The motor of a small position servo stands upright under a plate and drives a 283 to 1 gear train. On 8.4 V it must reach 18,400 rpm unloaded and give 30 mN m at stall. Taking the plate's underside as datum, it is centred by a 6.42 mm pilot 1.8 mm deep, and held by two M2.5 x 4 screws, 17 mm apart, whose heads bear 1.4 mm above the datum. Its can stands in a 24.5 mm bore that takes its heat. The floor lies 32 mm below the datum, and two supply wires arrive there. Car vibration, dry air; 10,000 a year.

At this rating a bought brushed motor in a steel can does the job, so the work lies in fixing its outside. The can is 24.4 mm across, which leaves 0.05 mm a side in the bore for heat to cross.

Its length of 28 mm leaves 4.0 mm above the floor. The two solder tags use 3.6 of that, so they stay 0.4 mm clear.

The front boss, 6.4 mm across and 1.6 mm high, centres the motor and ends short of the pilot's depth, so the flat face seats first. The two M2.5 threads are 3.5 mm deep, and the screws reach 2.6 mm into them without bottoming. Inside, a 16 mm bore gives the rotor its room and leaves 4.2 mm a side for can and magnets.

The part in build123d (millimetres):

```python
"""Motor. Can, magnets and end cap; the origin is the middle of the mounting face."""

from math import cos, radians, sin
from build123d import *

MOTOR_D, MOTOR_L, MOTOR_BOSS_D, MOTOR_BOSS_H = 24.4, 28.0, 6.4, 1.6
MOTOR_SHAFT_D = 2.0
MOTOR_HOLE_X = 8.5
MOTOR_SCREW_D = 2.5
MOTOR_THREAD_L = 3.5
MOTOR_TAG_X, MOTOR_TAG_W, MOTOR_TAG_H = 8.5, 2.0, 3.6
ARMATURE_D = 15.4
ARMATURE_TOP = -4.5
ON_FLOOR = (Align.CENTER, Align.CENTER, Align.MIN)
HANGING = (Align.CENTER, Align.CENTER, Align.MAX)


def polar(r, angle):
    return r * cos(radians(angle)), r * sin(radians(angle))


with BuildPart() as motor:
    Cylinder(MOTOR_D / 2, MOTOR_L, align=HANGING)
    fillet(motor.edges().filter_by(GeomType.CIRCLE), 0.6)
    Cylinder(MOTOR_BOSS_D / 2, MOTOR_BOSS_H, align=ON_FLOOR)
    with Locations((0, 0, -MOTOR_L)):
        Cylinder(MOTOR_BOSS_D / 2, MOTOR_BOSS_H, align=HANGING)
        with GridLocations(2 * MOTOR_TAG_X, 0, 2, 1):
            Box(0.4, MOTOR_TAG_W, MOTOR_TAG_H, align=HANGING)
    with GridLocations(2 * MOTOR_HOLE_X, 0, 2, 1):
        Cylinder(MOTOR_SCREW_D / 2, MOTOR_THREAD_L, align=HANGING, mode=Mode.SUBTRACT)
    with Locations(polar(6.5, -60)):
        Cylinder(1.1, 1, align=HANGING, mode=Mode.SUBTRACT)
    with Locations((0, 0, MOTOR_BOSS_H)):
        Cylinder(MOTOR_SHAFT_D / 2 + 0.02, MOTOR_L + MOTOR_BOSS_H + 0.5, align=HANGING, mode=Mode.SUBTRACT)
    with Locations((0, 0, ARMATURE_TOP + 0.5)):
        Cylinder(ARMATURE_D / 2 + 0.3, MOTOR_L + ARMATURE_TOP - 1, align=HANGING, mode=Mode.SUBTRACT)

result = motor.part
```
